Each phase of our 440 V motor soft starter has a bypass contactor. This part closes the contact chamber behind its deck. The contacts normally break no current, but in a fault they may. The arc must not reach the neighbouring phases, at 60 mm pitch, or the boards in front.

Datum: the stem's axis on the deck's rear face, y up, z rearward (mm).
- Deck: four 4 mm holes at x ±20.9, y ±45.5. Screws enter from the front through 6 mm of plastic.
- Fixed contacts: 30 wide, 5 thick, on the deck, leaving at both y ends.
- Bridge: 36 wide at its middle, moves between z 9 and 17.3, free to turn on a round stem.
- Its live spring: 12.8 diameter; its end screw reaches z 42.2.
- Two arc chutes: 44.6 wide, 19.1 high, from y ±7.6 to ±37.8.
- Behind: bolt heads at z 24. Within 15 mm of the axis it is free to z 47.

We need 9,000 a year.

An arc can burn in here, so the cover is injection moulded in BMC, an arc-proof thermoset that does not melt. Walls are 2 mm.

The chamber is 19.3 mm deep, which leaves 2 mm behind the open bridge. A 22 mm wide vent in each end wall, about 10 mm high above the contact, lets gas out up and down. Side vents would blow it into the 10.6 mm between neighbouring covers.

Vents and contact slots run out to the rim, so a plain two-plate mould forms them without slides.

Four ribs rise from the floor to z 8. They stand 0.3 to 0.4 mm from the bridge's sides over its whole travel and stop it turning. They also keep the chutes from sliding in toward the stem.

The spring is live, so a closed well of 15 mm bore surrounds it and clears its screw by 1.1 mm. The well ends at z 45.3.

Four bosses outside the chamber have blind 3 mm pilot holes, 12.5 mm deep. A 3.5 × 16 tapping screw reaches 10 mm into them.

The part in FreeCAD (millimetres):

```python
"""Arc cover."""

import math
import FreeCAD as App
import Part
from FreeCAD import Vector

SIDES = (-1, 1)
BAR_W = 30
BAR_T = 5
BAR_D = 150
GAP = 3.3
TIP = (24, 12, 2)
BRIDGE_SIDE = [(18, 8.5), (13, 12.5), (13, 26)]
CONTACT_D = BAR_D + BAR_T
BRIDGE_D = CONTACT_D - 2 * TIP[2] - GAP - BAR_T
DECK_D = CONTACT_D + BAR_T
CONTACT_SPRING = (12.8, 2, 21)
STEM_D = BRIDGE_D - CONTACT_SPRING[2]
CASE_SCREW = (20.9, 45.5)
CASE_WALL = 2
CASE_PILOT = 3
CASE_BOSS = 14.5
ARC_ROOM, GUIDE_H = (45, 76, DECK_D - BRIDGE_D + 2), 6.5


def corners(x, y):
    return [(i * x, j * y) for i in SIDES for j in SIDES]


def rectangle(w, l, z, r, at):
    """A wire of w x l around at, with corners of radius r."""
    x, y = w / 2 - r, l / 2 - r
    centres = [Vector(at[0] + i * x, at[1] + j * y, z) for i, j in ((1, 1), (-1, 1), (-1, -1), (1, -1))]
    if not r:
        return Part.makePolygon(centres + centres[:1])
    outward = [Vector(r, 0, 0), Vector(0, r, 0), Vector(-r, 0, 0), Vector(0, -r, 0)]
    edges = []
    for k, centre in enumerate(centres):
        circle = Part.Circle(centre, Vector(0, 0, 1), r)
        edges.append(Part.ArcOfCircle(circle, k * math.pi / 2, (k + 1) * math.pi / 2).toShape())
        side = outward[(k + 1) % 4]
        edges.append(Part.LineSegment(centre + side, centres[(k + 1) % 4] + side).toShape())
    return Part.Wire(edges)


def drafted(w, l, z0, z1, r=0, draft=0.5, at=(0, 0)):
    """A block of w x l at z0 that narrows toward z1."""
    shrink = abs(z1 - z0) * math.tan(math.radians(draft))
    wires = [rectangle(w - 2 * less, l - 2 * less, z, r, at) for z, less in ((z0, 0), (z1, shrink))]
    return Part.makeLoft(wires, True, True)


def peg(d, z0, z1, at=(0, 0), draft=0.6):
    """A round boss or core of diameter d at z0 that narrows toward z1."""
    high = abs(z1 - z0)
    return Part.makeCone(d / 2, d / 2 - high * math.tan(math.radians(draft)), high, Vector(*at, z0), Vector(0, 0, z1 - z0))


def arc_room():
    """The contact chamber, with the seats of the fixed contacts and a vent at each end."""
    w, l, high = ARC_ROOM
    return drafted(w + 0.4, l + 0.4, 0, high, 1).multiFuse([
        drafted(BAR_W + 0.5, l + 10, 0, BAR_T + 0.1),
        drafted(22, l + 10, 0, high - 4),
        peg(15, high, DECK_D - STEM_D + 5),
    ]).removeSplitter()


w, l, high = ARC_ROOM
cover = drafted(w + 0.4 + 2 * CASE_WALL, l + 0.4 + 2 * CASE_WALL, 0, high + CASE_WALL, 3)
cover = cover.fuse(peg(15 + 2 * CASE_WALL, high, DECK_D - STEM_D + 5 + CASE_WALL))
for x, h in corners(*CASE_SCREW):
    cover = cover.fuse(peg(7.5, 0, CASE_BOSS, (x, h)))
    cover = cover.fuse(drafted(2.5, 7, 0, CASE_BOSS - 1, at=(x, math.copysign(l / 2 + 4, h))))
    cover = cover.cut(peg(CASE_PILOT, 0, CASE_BOSS - CASE_WALL, (x, h)))
cover = cover.removeSplitter().cut(arc_room())
for at in corners(BRIDGE_SIDE[0][0] + 2.8, GUIDE_H):  # ribs guide the bridge and hold the chutes
    cover = cover.fuse(drafted(5, 1.6, high, BAR_T + 3, at=at))

result = cover.removeSplitter()
Part.show(result)
```
